This plate closes a bogie's housing and carries its linear motor; 800 a year. Origin: the swivel axis, on the face that the motor's frame bears on.

- Motor frame: M4 threads at (±46, ±39). Magnets pull it away from the plate with 250 N; thrust is 180 N along x. It gives off 35 W.
- Side walls: inner faces at y ±50, x −66 to 68, M4 holes at x −31, 1 and 33, 4 mm up.
- Fuse plates: on the end at x 68, M3 at y ±43.5, 4 mm up.
- Motor lead: a 7.8 mm bush at (13, −39.5).
- On the far face, M3 fixings for a cable pivot (−58, 0), a barrier (−62, ±44), plug clips (18, −29) and (2, 15) and a cable saddle (16, 24); M4 earth points at (−60, 33) and (−28, −14).

Cables lie on the far face. Keep the plate under 10 mm thick.

Almost everything here is a hole position, so a flat plate will do: 134 × 100 mm, milled from 6061, which also leads the motor's 35 W into the side walls.

The edges set the thickness. Walls and fuse plates are screwed into them, and 8 mm leaves 2 mm of metal on each side of an M4 thread. The six side threads are 11 mm deep and the two M3 at the end 7 mm. Pull and thrust together are about 308 N, or some 51 N for each side screw on average.

Four countersunk M4 screws hold the motor frame, with about 63 N of magnetic pull on each on average. Their heads lie flush, so that cables can lie across them.

The lead's hole is 8.5 mm, which gives its bush 0.35 mm all round, and the frame's screws alone set the motor's position. The fixings on the far face are threads right through the plate, so they need no nuts.

CAD program (CadQuery, mm):

```python
"""Motor plate."""

import cadquery as cq

PITCH = {3: 0.5, 4: 0.7}
CLEAR = {4: 4.5}
POST_X = 150
HOUSING_X = 1
HOUSING_L = 134
HOUSING_HALF_W = 50
HOUSING_OUT = HOUSING_X + HOUSING_L / 2
MOTOR_PLATE_T = 8
MOTOR_PLATE_SCREW_X = (-32, 0, 32)
TOOTH_PITCH = 26
STACK_X = -13
POLE_PLUG = (2, 3, 52)
FRAME_SCREW_X, FRAME_SCREW_Y, MOTOR_LEAD, MOTOR_PLUG = 46, 39, (STACK_X + TOOTH_PITCH, -39.5), (18, -19, 52)  # the lead rises between two coils
HOUSING_TIE = (16, 24)
LEAD_HOLE = 8
EARTH_POINT = (-28, -14)
BARRIER_HOLE = (-62, 44)
FUSE_Y = 43.5
BRIDGE_PIN_X = 92
STRAP_POINT = (-60, 33)


def tapped(body, plane, points, d, depth):
    """Blind threads, drilled three pitches deeper."""
    face = cq.Workplane(plane)
    body = body.copyWorkplane(face).pushPoints(points).hole(d, depth)
    return body.pushPoints(points).hole(d - PITCH[d], depth + 3 * PITCH[d])


CLIPS = {"Motor plug clip": (MOTOR_PLUG, 10.2, 7.2, -10), "Pole plug clip": (POLE_PLUG, 14, 4.8, 12)}

part = (
    cq.Workplane("XY", origin=(0, 0, MOTOR_PLATE_T))
    .moveTo(HOUSING_X, 0)
    .rect(HOUSING_L, 2 * HOUSING_HALF_W)
    .extrude(-MOTOR_PLATE_T)
    # Seats for ISO 10642 heads.
    .rarray(2 * FRAME_SCREW_X, 2 * FRAME_SCREW_Y, 2, 2)
    .cskHole(CLEAR[4], 2 * 1.12 * 4, 90)
    .pushPoints([MOTOR_LEAD])
    .hole(LEAD_HOLE + 0.5)
    .pushPoints([STRAP_POINT, EARTH_POINT])
    .hole(4)
    .pushPoints([(BRIDGE_PIN_X - POST_X, 0), HOUSING_TIE, *((x, y + ear) for (x, y, _), *_, ear in CLIPS.values())])
    .hole(3)
    .pushPoints([(BARRIER_HOLE[0], s * BARRIER_HOLE[1]) for s in (-1, 1)])
    .hole(3)
)

for s in (-1, 1):
    side = cq.Plane(origin=(HOUSING_X, s * HOUSING_HALF_W, MOTOR_PLATE_T / 2), xDir=(1, 0, 0), normal=(0, s, 0))
    part = tapped(part, side, [(x, 0) for x in MOTOR_PLATE_SCREW_X], 4, 11)

end = cq.Plane(origin=(HOUSING_OUT, 0, MOTOR_PLATE_T / 2), xDir=(0, 1, 0), normal=(1, 0, 0))
part = tapped(part, end, [(-FUSE_Y, 0), (FUSE_Y, 0)], 3, 7)

result = part
```
